- Holds 96 small pump cylinders upright and parallel in a pipetting head.
- Datum: centre of the underside.
- Cylinders: 8 x 12 at 9 mm pitch, 5.96 mm across, each with a flange 7.7 mm wide and 3 mm high. The flanges' undersides sit at height 30.25.
- A soft pad, 107 x 71 mm, lies on the flanges, squeezed to 1.75 mm by a plate that seats at height 35. Six M4 screws come down through that plate at x 0 and ±36, y ±40, and reach 8 mm below it.
- Underneath, a stripper plate rests on the underside and moves 6 mm down. Its raised middle is 107 x 66 mm and 8 mm high.
- Four 4 mm pins slide through at x ±57, y ±27.
- Side plates stand 124 mm apart, covers 90 mm apart.
- Load: about 7 N from the pad on each cylinder, and up to 900 N more in all, downward, while tips are pushed off.
- 200 a year; humid air, no liquid.

Parallel cylinders need long bores in one solid piece, so this is a single block of 6061-T6, 124 x 90 x 35 mm, milled and anodised.

Two pockets of 107.6 x 71.6 mm with 3 mm corners shape it. The upper one is 4.75 mm deep, for flange and squeezed pad together, so the plate above closes metal to metal and the depth, not the screws, sets the squeeze. The lower one is 8.5 mm deep and leaves 0.5 mm over the stripper's raised middle.

Between them stays a floor of 21.75 mm. It guides each cylinder over more than three diameters, in a 6 mm hole with 0.04 mm of play. Three millimetres of metal remain between holes. The pad's 670 N and the 900 N of ejecting, spread over this floor, bend it with about 4 MPa.

The pins get 4.2 mm holes in the side walls. The six M4 threads sit in the front and back walls, outside the pad.

The part in build123d (millimetres):

```python
"""Pump block."""

import itertools
import math
from collections import namedtuple
from build123d import *

UP, DOWN, FRONT, BACK, RIGHT, LEFT = (0, 0, 1), (0, 0, -1), (0, -1, 0), (0, 1, 0), (1, 0, 0), (-1, 0, 0)
STANDING, HANGING = (Align.CENTER, Align.CENTER, Align.MIN), (Align.CENTER, Align.CENTER, Align.MAX)


def pair(half, about=0):
    return [about - half, about + half]


def row(pitch, count, about=0):
    return [about + pitch * (k - (count - 1) / 2) for k in range(count)]


def about_each(half, middles):
    return [v for middle in middles for v in pair(half, middle)]


def grid(*axes):
    return list(itertools.product(*axes))


def facing(at, way):
    """A place whose z axis points that way."""
    return Plane(at, x_dir=BACK if way[0] else RIGHT, z_dir=way).location


WELLS = grid(row(9, 12), row(9, 8))
FOOT_H = 4
PLINTH_T = 15
FLOOR = FOOT_H + PLINTH_T
BODY_W, BODY_BACK = 252, 160
FACE_Y = 76
COLUMN_T = 8
COLUMN_BACK = FACE_Y + COLUMN_T
SHEET = 1.5
PLATE = 12
COVER_PLAY = 0.3
RIB_D, BRIDGE_D, RIB_X = 66, 72, BODY_W / 2 - SHEET - COVER_PLAY - PLATE / 2  # ribs, bridge and tie
RIB_Y = COLUMN_BACK + RIB_D / 2  # the ribs end short of the rear cover's bends, so that its flanges can spring
SPAN = 2 * RIB_X - PLATE
DOWEL_D = 5  # dowels square the head to the deck
Guide = namedtuple("Guide", "width height length pitch holes screw car_w car_l top gap across along thread")
LIFT_GUIDE = Guide(15, 10, 222, 40, 6, 3, 32, 42, 16, 4, 25, 20, 4)
CROSS_GUIDE = Guide(12, 8, 95, 25, 4, 3, 27, 45, 13, 3, 20, 20, 3.5)
DECK_GUIDE = Guide(24, 8.5, 694, 40, 17, 4, 40, 46, 14, 3.4, 28, 15, 3.6)
RAIL_SINK = 4.5
Motor = namedtuple("Motor", "size length pilot pilot_h holes shaft reach")
LIFT_MOTOR, PUMP_MOTOR = Motor(56.4, 110, 38.1, 1.6, 47.14, 10, 315), Motor(56.4, 90, 38.1, 1.6, 47.14, 10, 65)
DECK_MOTOR, CROSS_MOTOR = Motor(42.3, 40, 22, 2, 31, 5, 24), Motor(42.3, 34, 22, 2, 31, 8, 40)
MOTOR_EAR = 5
Nut = namedtuple("Nut", "bore body length flange thick holes screw")
NUT_10, NUT_8, BALL_NUT = Nut(10, 14, 20, 30, 5, 15.6, 4), Nut(8, 10.2, 15, 22, 3.5, 11.3, 3), Nut(10, 18, 28, 36, 5, 19.8, 4)
DECK_AT = Vector(0, 0, 84)
DECK_TRAVEL = 280
DECK_CARS = pair(44)
CHANNEL_DEPTH = 9
BUMPER_D, BUMPER_H, BUMPER_Y = 8, 6, 16
BUMPER_X = DECK_CARS[1] + DECK_TRAVEL + (DECK_GUIDE.car_l + BUMPER_D) / 2
DECK_RAIL_Z = DECK_AT.Z + CHANNEL_DEPTH
MODULE = 1
TEETH = 18
PINION_Y = 25
RACK_W = 12
RACK_H = 8
RACK_AT = Vector(0, PINION_Y + MODULE * TEETH / 2, DECK_RAIL_Z - RACK_H)
CHANNEL_BACK = RACK_AT.Y - MODULE + RACK_W
CAR_SEAT_DEPTH = 1
SADDLE_TOP = DECK_RAIL_Z - DECK_GUIDE.top + CAR_SEAT_DEPTH
SADDLE_AT = Vector(0, -6, SADDLE_TOP - PLATE)
RISER_X = 80
RISER_L = 96
RISER_TOP = SADDLE_AT.Z - CROSS_GUIDE.top
CROSS_T = 8
CROSS_AT = Vector(0, -(RISER_L + CROSS_T) / 2, FLOOR + 1)
CROSS_MOTOR_AT = Vector(-46, CROSS_AT.Y - CROSS_T / 2, 42)
LUG_AT = Vector(CROSS_MOTOR_AT.X, -28, 29)
CROSS_NUT_AT = Vector(LUG_AT.X, LUG_AT.Y - PLATE / 2, CROSS_MOTOR_AT.Z)
DRIP_T = 2
DRIP_FALL = 1
LIFT_DOWN = 62
LIFT_UP = 40
LIFT_RAIL_X, LIFT_RAIL_Z, LIFT_H = 40, 354, 122
LIFT_AT = Vector(0, COLUMN_BACK + LIFT_GUIDE.top + PLATE / 2, 304)
LIFT_CARS = pair(38.5, LIFT_AT.Z + LIFT_H / 2)
BRIDGE_AT = Vector(0, COLUMN_BACK + BRIDGE_D / 2, LIFT_AT.Z - LIFT_DOWN - PLATE)
TIE_D = 34
DUCTS = {"hood": -88, "low volts": -56, "mains": 56}
TIE_AT = Vector(0, COLUMN_BACK + TIE_D / 2, LIFT_AT.Z + LIFT_H + LIFT_UP)
NUT_BLOCK_D = 32
NUT_BLOCK_H = 30
NUT_BLOCK_AT = Vector(0, LIFT_AT.Y + (PLATE + NUT_BLOCK_D) / 2, LIFT_CARS[0] - NUT_BLOCK_H / 2)
CELL_H = 20
CELL_AT = NUT_BLOCK_AT + (0, 0, NUT_BLOCK_H)
LIFT_NUT_AT = CELL_AT + (0, 0, CELL_H)
LIFT_MOTOR_AT = Vector(0, NUT_BLOCK_AT.Y, BRIDGE_AT.Z)
HEAD_W = 124
HEAD_D = 90
BLOCK_H = 35
CHEEK_T = 6
HEAD_SHEET = 4
BLOCK_AT = Vector(0, 0, 220)
SPINE_H = 8
FIELD = (107.6, 71.6, 3)
SPINE_DEPTH = SPINE_H + 0.5
DRAW, BLOW_OUT, EJECT = 18, 2, 6
PAD_T = 2
PAD_SQUEEZE = 0.25
PAD_ROOM = PAD_T - PAD_SQUEEZE
SEAL_AT = BLOCK_AT + (0, 0, BLOCK_H)
BARREL_SEAT = 6
FLANGE_H = 3
DRIVE_T = 8
YOKE_T = 18
DRIVE_AT = SEAL_AT + (0, 0, PLATE + BLOW_OUT + EJECT)
YOKE_AT = DRIVE_AT + (0, 0, DRIVE_T)
POST_H = 14
POST_AT = YOKE_AT + (0, 0, YOKE_T)
PUMP_NUT_AT = POST_AT + (0, 0, POST_H)
TOP_AT = PUMP_NUT_AT + (0, 0, BALL_NUT.length + DRAW)
PUMP_MOTOR_AT = TOP_AT + (0, 0, PLATE)
RODS = pair(45)
BUSH_FLANGE = (25, 40, 6)
BUSH_HOLES = 29
PINS = grid(pair(57), pair(27))
PIN_D = 4
WALL = 3
LEAN = 14.5
HOOD_FACE = Plane((0, -111, 322), x_dir=RIGHT, z_dir=(0, -math.cos(math.radians(LEAN)), math.sin(math.radians(LEAN))))
SILL_X = 102
TRIM_Z = 246
LIGHT_Y = 29
BOARD_T, STANDOFF_H = 1.6, 8
CONTROLLER_HOLES = grid(row(75, 3), pair(35))
CONTROLLER = Plane((-70, COLUMN_BACK + STANDOFF_H, 142), x_dir=UP, z_dir=BACK)
LIGHT_BOARD_HOLES = grid(pair(62), [0])
LIGHT_BOARD = HOOD_FACE.shift_origin(HOOD_FACE.from_local_coords((0, LIGHT_Y, 0))).offset(5)
SUPPLY_EAR = (10, 3)
SUPPLY_AT = Plane((SPAN / 2, RIB_Y, 365), x_dir=DOWN, z_dir=LEFT)  # on the right rib, high above all liquid
INLET_AT = Vector(70, BODY_BACK, 100)
INLET_FLANGE = (50, 58, 3)
EARTH_Y, EARTH_ZS, TAG_T = 120, row(16, 4, 170), 0.8  # a screw each for the leads of inlet, supply, rear cover and column plate
COLUMN_EARTH_AT = Vector(100, COLUMN_BACK, 60)
CLIP_FOOT = 1.5
CLIP_REACH = 9
PITCH = {3: 0.5, 4: 0.7, 5: 0.8, 6: 1}
CAP, BUTTON, SUNK, TAPPING, DOWEL = "ISO4762", "ISO7380", "ISO10642", "TAPPING", "ISO2338"
Screws = namedtuple("Screws", "kind d length places")


def screws(kind, d, length, way, xs, ys, zs):
    """A pattern of screws whose heads look that way; with no way, outward to each side."""
    return Screws(kind, d, length, [facing(p, way or (RIGHT if p[0] > 0 else LEFT)) for p in grid(xs, ys, zs)])


def on_plane(kind, d, length, plane, spots):
    return Screws(kind, d, length, [plane.location * Pos(spot) for spot in spots])


def rail_holes(guide, about=0):
    return row(guide.pitch, guide.holes, about)


RIB_SIDES, CHEEK_SIDES = pair(RIB_X + PLATE / 2), pair(HEAD_W / 2 + CHEEK_T)
SCREWS = {
    "Rib screw": screws(CAP, 6, 20, DOWN, pair(RIB_X), pair(21, RIB_Y + 2), [FOOT_H + 7]),
    "Column screw": screws(SUNK, 5, 20, FRONT, pair(RIB_X), [FACE_Y], [48, 68, 290, 370, 450]),
    "Bridge screw": screws(SUNK, 5, 25, None, RIB_SIDES, row(24, 3, RIB_Y), [BRIDGE_AT.Z + PLATE / 2]),
    "Tie screw": screws(SUNK, 5, 25, None, RIB_SIDES, pair(10, TIE_AT.Y), [TIE_AT.Z + PLATE / 2]),
    "Lift rail screw": screws(CAP, 3, 12, BACK, pair(LIFT_RAIL_X), [COLUMN_BACK + LIFT_GUIDE.height - RAIL_SINK], rail_holes(LIFT_GUIDE, LIFT_RAIL_Z)),
    "Lift plate screw": screws(CAP, 3, 12, BACK, about_each(LIFT_GUIDE.across / 2, pair(LIFT_RAIL_X)), [LIFT_AT.Y + 2.5], about_each(LIFT_GUIDE.along / 2, LIFT_CARS)),
    "Nut block screw": screws(CAP, 6, 40, BACK, pair(18), [NUT_BLOCK_AT.Y + NUT_BLOCK_D / 2 - 3], pair(7.5, LIFT_CARS[0])),
    "Load cell screw": screws(CAP, 4, 35, DOWN, pair(NUT_10.holes / 2), pair(NUT_10.holes / 2, CELL_AT.Y), [NUT_BLOCK_AT.Z]),
    "Lift nut screw": screws(CAP, 4, 12, UP, pair(NUT_10.holes / 2), pair(NUT_10.holes / 2, LIFT_NUT_AT.Y), [LIFT_NUT_AT.Z + NUT_10.thick]),
    "Lift motor screw": screws(CAP, 4, 14, DOWN, pair(LIFT_MOTOR.holes / 2), pair(LIFT_MOTOR.holes / 2, LIFT_MOTOR_AT.Y), [LIFT_MOTOR_AT.Z - MOTOR_EAR]),
    "Arm screw": screws(CAP, 6, 20, None, CHEEK_SIDES, [LIFT_AT.Y], row(12, 4, sum(LIFT_CARS) / 2)),
    "Cheek screw": screws(SUNK, 5, 16, None, CHEEK_SIDES, pair(38), [SEAL_AT.Z + PLATE / 2, TOP_AT.Z + PLATE / 2]),
    "Block screw": screws(SUNK, 4, 20, UP, row(36, 3), pair(40), [SEAL_AT.Z + PLATE]),
    "Yoke screw": screws(SUNK, 4, 25, UP, row(36, 3), pair(39), [POST_AT.Z]),
    "Pump nut screw": screws(CAP, 4, 25, UP, pair(BALL_NUT.holes / 2), pair(BALL_NUT.holes / 2), [PUMP_NUT_AT.Z + BALL_NUT.thick]),
    "Pump motor screw": screws(CAP, 4, 14, UP, pair(PUMP_MOTOR.holes / 2), pair(PUMP_MOTOR.holes / 2), [PUMP_MOTOR_AT.Z + MOTOR_EAR]),
    "Bush screw": screws(CAP, 4, 14, UP, RODS, pair(BUSH_HOLES / 2), [PUMP_MOTOR_AT.Z + BUSH_FLANGE[2]]),
    "Head front screw": screws(BUTTON, 3, 10, FRONT, pair(18), [-HEAD_D / 2 - HEAD_SHEET], [SEAL_AT.Z + PLATE / 2, TOP_AT.Z + PLATE / 2]),
    "Head back screw": screws(BUTTON, 3, 10, BACK, pair(18), [HEAD_D / 2 + HEAD_SHEET], [SEAL_AT.Z + PLATE / 2, TOP_AT.Z + PLATE / 2]),
    "Riser screw": screws(CAP, 5, 20, DOWN, pair(RISER_X), pair(24), [FOOT_H + 6]),
    "Cross plate screw": screws(CAP, 5, 16, FRONT, pair(RISER_X), [CROSS_MOTOR_AT.Y], pair(9, 37)),
    "Cross rail screw": screws(CAP, 3, 8, UP, pair(RISER_X), rail_holes(CROSS_GUIDE), [RISER_TOP + CROSS_GUIDE.height - RAIL_SINK]),
    "Cross motor screw": screws(CAP, 3, 12, BACK, pair(CROSS_MOTOR.holes / 2, CROSS_MOTOR_AT.X), [-RISER_L / 2], pair(CROSS_MOTOR.holes / 2, CROSS_MOTOR_AT.Z)),
    "Cross nut screw": screws(CAP, 3, 10, FRONT, pair(NUT_8.holes / 2, CROSS_NUT_AT.X), [CROSS_NUT_AT.Y - NUT_8.thick], pair(NUT_8.holes / 2, CROSS_NUT_AT.Z)),
    "Lug screw": screws(CAP, 4, 16, UP, pair(9, LUG_AT.X), [LUG_AT.Y], [SADDLE_TOP - 4.5]),
    "Saddle screw": screws(CAP, 3, 10, UP, about_each(CROSS_GUIDE.across / 2, pair(RISER_X)), pair(CROSS_GUIDE.along / 2), [SADDLE_TOP - 5]),
    "Deck motor screw": screws(CAP, 3, 12, UP, pair(DECK_MOTOR.holes / 2), pair(DECK_MOTOR.holes / 2, PINION_Y), [SADDLE_TOP - 3.5]),
    "Deck carriage screw": screws(CAP, 3, 10, DOWN, about_each(DECK_GUIDE.along / 2, DECK_CARS), pair(DECK_GUIDE.across / 2), [SADDLE_AT.Z + 4]),
    "Deck rail screw": screws(CAP, 4, 8, DOWN, rail_holes(DECK_GUIDE), [0], [DECK_RAIL_Z - DECK_GUIDE.height + RAIL_SINK]),
    "Rack screw": screws(CAP, 3, 8, DOWN, row(138, 5), [CHANNEL_BACK - 5], [RACK_AT.Z + 4]),
    "Bumper screw": screws(BUTTON, 3, 12, DOWN, pair(BUMPER_X), [BUMPER_Y], [DECK_RAIL_Z - BUMPER_H]),
    "Drip plate screw": screws(SUNK, 3, 10, UP, pair(86), pair(40), [SADDLE_TOP + DRIP_T + DRIP_FALL]),
    "Base cover screw": screws(CAP, 4, 16, DOWN, pair(112), [-78, 56], [FOOT_H + 6]),
    "Hood screw": screws(CAP, 4, 16, BACK, pair(SILL_X), [COLUMN_BACK], [270, 517]),
    "Trim screw": screws(TAPPING, 3.5, 19, DOWN, pair(SILL_X), [-44, 54], [TRIM_Z + 7]),
    "Rear cover screw": screws(BUTTON, 3, 8, None, pair(BODY_W / 2), [90], [29, 273]),
    "Cap screw": screws(BUTTON, 3, 8, None, pair(BODY_W / 2), [90], [517]),
    "Cradle screw": on_plane(TAPPING, 3.5, 13, Plane(HOOD_FACE.offset(-WALL).origin, RIGHT, -HOOD_FACE.z_dir), grid(pair(78), [-22, -52])),
    "Light board screw": on_plane(TAPPING, 2.9, 9.5, Plane(LIGHT_BOARD.origin, RIGHT, -LIGHT_BOARD.z_dir), LIGHT_BOARD_HOLES),
    "Controller screw": on_plane(CAP, 3, 6, CONTROLLER.offset(BOARD_T), CONTROLLER_HOLES),
    "Supply screw": on_plane(CAP, 3, 10, SUPPLY_AT.offset(SUPPLY_EAR[1]), grid(pair(92), pair(20))),
    "Inlet screw": screws(SUNK, 3, 10, BACK, pair(20, INLET_AT.X), [BODY_BACK + INLET_FLANGE[2]], [INLET_AT.Z]),
    "Earth screw": screws(CAP, 4, 10, LEFT, [SPAN / 2 - TAG_T], [EARTH_Y], EARTH_ZS),
    "Column earth screw": screws(CAP, 4, 8, BACK, [COLUMN_EARTH_AT.X], [COLUMN_BACK + TAG_T], [COLUMN_EARTH_AT.Z]),
    "Head clip screw": screws(BUTTON, 3, 6, LEFT, [CHEEK_SIDES[0] - CLIP_FOOT], [24], [385]),
    "Column clip screw": screws(BUTTON, 3, 6, FRONT, [CLIP_REACH + DUCTS["hood"]], [FACE_Y - CLIP_FOOT], [430]),
    # Dowels stand on their inner ends; the left lift rail and its carriages lie against theirs
    "Rib dowel": screws(DOWEL, DOWEL_D, 20, DOWN, pair(RIB_X), [RIB_Y + 2], [FLOOR + 8]),
    "Riser dowel": screws(DOWEL, DOWEL_D, 20, DOWN, pair(RISER_X), [0], [FLOOR + 8]),
    "Rail dowel": screws(DOWEL, DOWEL_D, 10, BACK, [(LIFT_GUIDE.width + DOWEL_D) / 2 - LIFT_RAIL_X], [FACE_Y], pair(80, LIFT_RAIL_Z)),
    "Carriage dowel": screws(DOWEL, DOWEL_D, 14, FRONT, [(LIFT_GUIDE.car_w + DOWEL_D) / 2 - LIFT_RAIL_X], [LIFT_AT.Y + 4], LIFT_CARS),
    "Arm dowel": screws(DOWEL, DOWEL_D, 20, None, pair(HEAD_W / 2 - 9), [LIFT_AT.Y], LIFT_CARS),
}


def seats(at, name):
    """The places of a pattern of screws, seen from a piece that stands at `at`."""
    origin = at.location if isinstance(at, Plane) else Pos(at)
    return Locations(*(origin.inverse() * place for place in SCREWS[name].places))


def sink(d, depth):
    Cylinder(d / 2, depth, align=HANGING, mode=Mode.SUBTRACT)


def tap(at, *names, through=False):
    """Tapped holes, 1.5 pitches deeper than the screws reach."""
    for name in names:
        _, d, length, _ = SCREWS[name]
        with seats(at, name):
            sink(d, length + (10 if through else 1.5 * PITCH[d]))


def holes(spots, d, depth=None, z=0):
    with Locations(Pos(0, 0, z)), Locations(*spots):
        Hole(d / 2, depth)


def pocket(size, z, depth, spots=((0, 0),)):
    """Rounded pockets from that height down, or up if the depth is negative."""
    with BuildSketch(Plane.XY.offset(z), mode=Mode.PRIVATE) as outline:
        with Locations(*spots):
            RectangleRounded(*size)
    extrude(outline.sketch, amount=-depth, mode=Mode.SUBTRACT)


with BuildPart() as block:
    Box(HEAD_W, HEAD_D, BLOCK_H, align=STANDING)
    pocket(FIELD, 0, -SPINE_DEPTH)
    pocket(FIELD, BLOCK_H, FLANGE_H + PAD_ROOM)
    holes(WELLS, BARREL_SEAT)
    holes(PINS, PIN_D + 0.2)
    tap(BLOCK_AT, "Block screw")

result = block.part
```
